In a chair's parallelogram lift, each link consists of two arms side by side. A cross member joins the arms at each end of the link and carries the pivots.

- Datum: the middle of the member. The arms are steel box section, 20 wide and 40 high, centred 106 mm to either side.
- Outside the arms stand two plates, 6 mm thick, with their inner faces at 143.5 mm. Each holds a flanged bush.
- A shoulder screw with 16 mm of M10 thread passes through each bush into this member's end. Between member and plate go a washer of 20 x 2 mm, the bush's 1 mm flange and 0.5 mm of float.
- Worst load: 4.5 kN across each pivot.
- Four per chair, 2,400 a year.

The gaps set the length: 143.5 - 3.5 = 140 mm each way, so 280 mm.

Bending sets the diameter. The pivot load acts in the plate's middle, 40.5 mm outside the arm's centre: 4,500 N x 40.5 mm = 182 Nm. A solid 22 mm bar has a section modulus of 1,045 mm³ and sees 174 MPa, half the yield of S355. An 18 mm bar would see about 320 MPa, and the 20 mm washer would overhang its end. At 22 mm the washer seats fully.

The shaft is plain bar, sawn to length, passed through holes in both arms and welded. Each end then gets an M10 thread 19 mm deep, which leaves 5 mm beyond the screw. Drilling and tapping come after welding, so the pivots line up even if the arms pull a little.

CAD program (OpenSCAD, mm):

```openscad
// Lift shaft. It lies along z with one end at z = 0, so the brief's datum, its middle, is at z = 140.

$fn = 96;

PITCH = 1.5;
THREAD_DEPTH = 19; // of blind threads
SHAFT = [22, 280];
THREAD = 10;

d = SHAFT[0];
length = SHAFT[1];
core = THREAD - PITCH;
floor = THREAD_DEPTH + 3 * PITCH;
eps = 0.01;

// Cutter for a blind thread that opens at z = 0 and runs up
module blind_thread() {
    translate([0, 0, -eps]) {
        cylinder(d = core, h = floor + eps);
        cylinder(d = THREAD, h = THREAD_DEPTH + eps);
    }
}

// A rod with a blind thread in both ends
difference() {
    cylinder(d = d, h = length);
    translate([0, 0, length])
        mirror([0, 0, 1])
            blind_thread();
    blind_thread();
}
```
